While a cabinet door is open this lever must stop a breaker's sliding knob within 2 mm of OFF, and at ON it must hold the door; 4,000 a year. Seen from the front, with sizes from its pivot, a 6.3 mm journal 2.25 mm long, the slider at OFF has a skirt 7 mm left, a step 35 mm below that ends 2 mm left, and under it a ramp to a cam face 4.3 mm right, which comes level as the slider rises 11 mm. The door's fork, 43 mm right and 7 to 9 mm ahead of the journal, lifts the lever 9 mm and hooks it 5 mm higher; a 3 to 7 N spring pulls down from 16 mm right, 22.5 mm below, a flange 15 mm right, 20 to 36 mm below, can stop it, a lip that runs on from it to 41.5 mm above, 0.9 mm ahead of the journal, backs the lever when the locked door is pulled, and the knob pushes with 100 N.

The lever has three positions: blocking at rest, free at 12 degrees and locking the door at 20. It is flat apart from one step and a small pip, so it is stamped from 2 mm S235 and zinc plated.

- **Toe:** at rest it lies 1.9 mm above the slider's step. The contact is left of the pivot, so a push on the knob draws the toe in, not out. Lifted 12 degrees, it clears the step by 1.8 mm.
- **Hook arm, 7.5 mm wide:** its flank lies flat on the cam at 20 degrees. At 100 N it bends with 100 x 12.4 / 18.75 = 66 MPa.
- **Heel:** it meets the flange at 22 degrees, just past locking.
- **Paddle:** it steps 9 mm forward to the fork and reaches 48 mm out.
- **Upper arm:** it lies behind the lip, which backs it when the locked door is pulled.
- **Spring eye, 19 mm out:** the toe presses with at most 7 x 19 / 33 = 4 N, so it hardly drags on the slider.

The part in OpenSCAD (millimetres):

```openscad
// Interlock lever. A T on its side: one arm up, hook arm down, paddle for the door's catch to the right. Origin: the pivot, front face. Drawn lifted 5 degrees from rest.

$fn = 96;
eps = 0.01;

FRAME_T = 2;
LIGHT_T = 1.5;
BEND_R = 1.6;
CORNER_R = 1;
WING_X = 36.5;
PIVOT = [20, 8.5];  // x, z; like WING_X, from the middle of the knob at OFF
LEVER_T = FRAME_T;
LEVER_BORE = 6.5;
LEVER_TILT = 5;
LEVER_LOCK = 20;
LEVER_STOP = 22;
HUB_R = 6.5;
NECK_Z = -3.5;
NECK_R = 2;
NECK_RISE = 45;
UPPER_ARM_X = [12, 23];
UPPER_ARM_TOP = 37;
ARM_R = 4;
PADDLE_Z = [-7, 5.5];
PADDLE_STEP_X = 28.5;
PADDLE_STEP = 9;
PADDLE_REACH = 48;
PADDLE_END_R = 10;
LEVER_PIP_AT = [17.5, 22];
LEVER_PIP_D = 3;
LEVER_PIP_H = 0.5;
TOE = [-3.2, -32.5];  // x, z of its nose's centre
TOE_R = 1;
HOOK_ARM_W = 7.5;
HEEL_H = 5;
SPRING_EYE_AT = [19, 0];
SPRING_EYE_D = 2.5;

// Stands an (x, z) profile up at depth y; it extrudes towards the front.
module front(y) {
    translate([0, y, 0]) rotate([90, 0, 0]) children();
}

function unit(v) = v / norm(v);
function turned(p, a) = [p.x * cos(a) - p.y * sin(a), p.x * sin(a) + p.y * cos(a)];

// The arc of radius r that rounds corner b between its neighbours a and c.
function arc(a, b, c, r) =
    let (
        u = unit(a - b),
        v = unit(c - b),
        half = acos(u * v) / 2,
        centre = b + unit(u + v) * r / sin(half),
        start = b + u * r / tan(half) - centre,
        sweep = (180 - 2 * half) * sign(cross(b - a, c - b)),
        steps = ceil(abs(sweep) * $fn / 360)
    )
    [for (k = [0:steps]) centre + turned(start, sweep * k / steps)];

// A polygon through [u, v] or [u, v, corner radius].
module outline(corners) {
    n = len(corners);
    flat = [for (c = corners) [c[0], c[1]]];
    polygon([
        for (i = [0:n - 1])
            each len(corners[i]) == 3
                ? arc(flat[(i + n - 1) % n], flat[i], flat[(i + 1) % n], corners[i][2])
                : [flat[i]]
    ]);
}

// Where a point (x, z) of the interlock lever lies from the pivot at that lift.
function swung(point, lift) = turned(point, lift - LEVER_TILT);

// The point of the lever that lies at (x, z) from the pivot at that lift.
function on_lever(point, lift) = turned(point, LEVER_TILT - lift);

CAM_X = PIVOT.x + swung(TOE, LEVER_LOCK).x - TOE_R;

mid = LEVER_T / 2;
inner = UPPER_ARM_X[0];
outer = UPPER_ARM_X[1];
root = PADDLE_STEP_X - LEVER_T - BEND_R;
tip = PADDLE_REACH - PADDLE_END_R;
nape = [-sin(NECK_RISE), cos(NECK_RISE)] * HUB_R;
// The hook arm lies flat on the cam when locked, its sole lies level over the slider's step at rest, and its heel meets the flange at LEVER_STOP.
flank = CAM_X - PIVOT.x;
sole = swung(TOE, 0).y - TOE_R;
heel = WING_X - LIGHT_T - PIVOT.x;
lean = LEVER_LOCK - LEVER_TILT;
toe_z = (sole + flank * sin(LEVER_LOCK)) / cos(LEVER_LOCK);
heel_z = (sole + heel * sin(LEVER_STOP)) / cos(LEVER_STOP);
back = flank + HOOK_ARM_W;
hook_arm = [
    on_lever([0, -HUB_R], LEVER_LOCK),
    [each on_lever([flank, -HUB_R], LEVER_LOCK), NECK_R],
    [each on_lever([flank, toe_z], LEVER_LOCK), TOE_R],
    [each on_lever([heel, heel_z], LEVER_STOP), CORNER_R],
    [each on_lever([heel, heel_z + HEEL_H / 2], LEVER_STOP), CORNER_R],
    [each on_lever([back, heel_z + HEEL_H], LEVER_LOCK), CORNER_R],
    [back / cos(lean) + NECK_Z * tan(lean), NECK_Z, CORNER_R]
];

module plate() {
    front(LEVER_T) linear_extrude(LEVER_T) difference() {
        union() {
            outline(concat(hook_arm, [
                [outer, NECK_Z, CORNER_R],
                [outer, PADDLE_Z[0], CORNER_R],
                [root, PADDLE_Z[0]],
                [root, PADDLE_Z[1]],
                [outer, PADDLE_Z[1], CORNER_R],
                [outer, UPPER_ARM_TOP, ARM_R],
                [inner, UPPER_ARM_TOP, ARM_R],
                [inner, nape.y + (inner - nape.x) * tan(NECK_RISE), NECK_R],
                nape
            ]));
            circle(HUB_R);
        }
        circle(d = LEVER_BORE);
        translate(SPRING_EYE_AT) circle(d = SPRING_EYE_D);
    }
}

module paddle() {
    // double bend
    translate([0, 0, PADDLE_Z[0]])
        linear_extrude(PADDLE_Z[1] - PADDLE_Z[0])
            outline([
                [root - eps, 0],
                [PADDLE_STEP_X - mid, 0, BEND_R],
                [PADDLE_STEP_X - mid, -PADDLE_STEP, BEND_R + LEVER_T],
                [tip, -PADDLE_STEP],
                [tip, LEVER_T - PADDLE_STEP],
                [PADDLE_STEP_X + mid, LEVER_T - PADDLE_STEP, BEND_R],
                [PADDLE_STEP_X + mid, LEVER_T, BEND_R + LEVER_T],
                [root - eps, LEVER_T]
            ]);
    // rounded end
    front(LEVER_T - PADDLE_STEP) linear_extrude(LEVER_T) intersection() {
        translate([tip, (PADDLE_Z[0] + PADDLE_Z[1]) / 2]) circle(PADDLE_END_R);
        translate([tip - eps, PADDLE_Z[0]])
            square([PADDLE_END_R + 1, PADDLE_Z[1] - PADDLE_Z[0]]);
    }
}

module pip() {
    translate(LEVER_PIP_AT) cylinder(d = LEVER_PIP_D, h = LEVER_PIP_H + eps);
}

module lever() {
    difference() {
        union() {
            plate();
            paddle();
            front(eps) pip();  // half-sheared pip
        }
        front(LEVER_T + eps) pip();
    }
}

lever();
```
